We need the adjustable lower jaw of a holder that slides along a dovetail bar. Heights are below the bar's centre line, depths behind its front face.

The bar's lower flank leans at 60° and would meet the front face at 22.5 mm. The dovetail is 10.4 mm deep; behind it, the bar's underside is at 26.9 mm. The holder's web stands 0.05 mm in front of the bar's face. The holder's foot offers a vertical face 8.25 mm deep, from 49.3 to 73.1 mm down, with two 6.2 mm holes 60.3 mm down and 17.6 mm to each side of the centre. M5 screws come through them from the front. An M5 set screw rises from the foot 4.5 mm behind the bar's face and must find a seat 47.4 mm down.

Worst load on the flank: 900 N down with 520 N rearwards, at about 20 mm down. The jaw must lead onto the bar's end from either side. The holder is 44.5 mm wide. Paper dust; 400 a year.

The flank pushes the jaw down and back, so I separate the two jobs: the set screw carries the height, the two M5 screws hold the jaw forward.

The piece is a stepped block of 6061-T6, milled and hard-anodised for sliding. Its upper part is a 9.5 mm thick wedge with a 30° top. Its leg, also 9.5 mm thick, drops behind the foot and is tapped M5 right through.

The rearward 520 N acts 53 mm above the leg's lower edge, and the screws sit 12.8 mm above that edge. They share 520 x 53 / 12.8 = 2.2 kN, about 1.1 kN each. The leg bends most at the screws, whose threads leave 34.5 mm of width: 520 x 40.3 / (34.5 x 9.5² / 6) = 40 MPa.

The leg's top stays 5.7 mm under the bar. Both ends of the wedge's top are cut back at 45°, by 3 mm at the front and 0.7 mm at the back, so that it finds the bar's end.

CAD program (CadQuery, mm):

```python
"""Gib. x runs forward and z up; the bar's front face lies at x = -9.55, its centre line at z = -45.2."""

from math import radians, tan
import cadquery as cq

FLANK = tan(radians(30))  # of the bar's 60 degree dovetail

WIDTH = 44.5
HALF = WIDTH / 2
BLADE_D = 150
NECK_H = 96
DOVE_T = 10
BELLOWS_H = 13
PLATE_T = 5
LOWER_H = 96
AXIS_Z = BLADE_D / 2
DOVE_Z = AXIS_Z + NECK_H
PLATE_Z = DOVE_Z + DOVE_T + BELLOWS_H
LOWER_Z = PLATE_Z + PLATE_T
MOUNT_Z = LOWER_Z + LOWER_H
BAR_Z = AXIS_Z + 174.8
WEB_T, JAW_T, PLAY = 9.5, 19.2, 0.05
BAR_MID, BAR_HALF = BAR_Z - MOUNT_Z, 22.5  # the bar's flanks, run on to its face, stand 45 apart
GIB_ROOT = BAR_MID - BAR_HALF - PLAY
LEDGE_X = -17.8
FOOT_Z = -118.3
GIB_BACK, GIB_STEP, GIB_SEAT, GIB_FRONT, GIB_EASE = -27.3, -77.8, -92.6, -WEB_T - 0.2, 3
GIB_SCREW_D = 5
GIB_SCREW_Y = 17.6
GIB_SCREW_Z = -105.5


def block(xs, ys, zs):
    size = [max(v) - min(v) for v in (xs, ys, zs)]
    return cq.Workplane("XY").box(*size, centered=False).translate((min(xs), min(ys), min(zs)))


def gib_profile(x):
    """The gib's outline at x, under its top edge; the ends are eased to lead onto the bar."""
    top = GIB_ROOT - (x + WEB_T) * FLANK
    grow = (GIB_FRONT - x) * FLANK * tan(radians(22.5))  # all three top faces lean by 30 degrees
    side, flat = HALF + GIB_EASE, HALF - GIB_EASE + grow
    end = top - 2 * GIB_EASE + grow
    return [(-side, FOOT_Z), (side, FOOT_Z), (side, end), (flat, top), (-flat, top), (-side, end)]


gib = (
    cq.Workplane("YZ", origin=(GIB_FRONT, 0, 0))
    .polyline(gib_profile(GIB_FRONT)).close()
    .workplane(offset=-JAW_T - GIB_FRONT)
    .polyline(gib_profile(-JAW_T)).close()
    .loft(ruled=True)
    .intersect(block((-JAW_T, GIB_FRONT), (-HALF, HALF), (GIB_SEAT, 0)))
    .union(block((GIB_BACK, LEDGE_X), (-HALF, HALF), (FOOT_Z, GIB_STEP)))
)

screws = (
    cq.Workplane("YZ", origin=(LEDGE_X, 0, 0))
    .pushPoints([(y, GIB_SCREW_Z) for y in (-GIB_SCREW_Y, GIB_SCREW_Y)])
    .circle(GIB_SCREW_D / 2)
    .extrude(GIB_BACK - LEDGE_X - 1.6)
)

result = gib.cut(screws)
```
